This nut clamps the inner rings of a rotary table's two bearings against a shim, and so sets their preload for good.
- Spindle thread M15 x 0.75. Datum: the upper inner ring's end face. The spindle ends 3.8 mm above it, and the stage's mounting plane is at 4.5 mm.
- Inner ring: 15 bore, 19.2 outside. The shield and outer ring beside it must not be touched.
- A fixed ring with a bore of 23 mm surrounds the nut, which turns inside it by ±9.8°.
- Tightened to 4 N m from the open end, then secured with threadlocker.
- The pressing face must be square to the thread.
- Indoor use; 400 a year.

A pressing face out of square would bend the preload to one side, so thread and face are turned in one chucking. The material is 303 stainless bar, which cuts cleanly and needs no plating that would change a fine thread.

A nose 19 mm across and 0.3 mm high touches only the inner ring and lifts the rest of the nut off the shield. The body is 22.5 mm across, which leaves 0.25 mm to the fixed ring. At 3.8 mm thick it ends flush with the spindle, 0.7 mm below the mounting plane.

There is no room for a spanner round the outside, so two holes of 1.5 mm for a pin spanner sit in the end face, 18.5 mm apart. At 4 N m each pin carries 4 / 0.0185 = 216 N, about 111 MPa on the 1.3 mm of straight wall that the chamfer leaves in a hole 1.5 mm deep. The holes are drilled in a jig.

The model, in build123d:

```python
"""Spindle nut."""

import math
from build123d import *

DRILL_POINT = 140
SMALL_EDGE = 0.2
BEARING_BORE = 15
RING_T = 3.8
NUT_D = 22.5
NUT_NOSE = 0.3
NUT_NOSE_D = 19
NUT_HOLES_R = 9.25
SPANNER_D, SPANNER_DEPTH = 1.5, 1.5


def point_length(d):
    return d / 2 / math.tan(math.radians(DRILL_POINT / 2))


class Turned(BasePartObject):
    """A profile of (radius, z) revolved about z."""

    def __init__(self, profile, mode=Mode.ADD):
        super().__init__(Solid.revolve(Face(Wire.make_polygon([(r, 0, z) for r, z in profile])), 360, Axis.Z), mode=mode)


class DrilledHole(Turned):
    """A blind hole that ends in the drill's point, with a chamfered mouth."""

    def __init__(self, d, depth):
        super().__init__([(0, 0), (d / 2 + SMALL_EDGE, 0), (d / 2, -SMALL_EDGE), (d / 2, -depth), (0, -depth - point_length(d))], Mode.SUBTRACT)


outside, bore = NUT_D / 2, BEARING_BORE / 2
with BuildPart() as nut:
    Turned([(bore, 0), (NUT_NOSE_D / 2, 0), (NUT_NOSE_D / 2, NUT_NOSE), (outside, NUT_NOSE), (outside, RING_T - SMALL_EDGE),
            (outside - SMALL_EDGE, RING_T), (bore, RING_T)])
    with Locations((0, 0, RING_T)), PolarLocations(NUT_HOLES_R, 2):
        DrilledHole(SPANNER_D, SPANNER_DEPTH)

result = nut.part
```
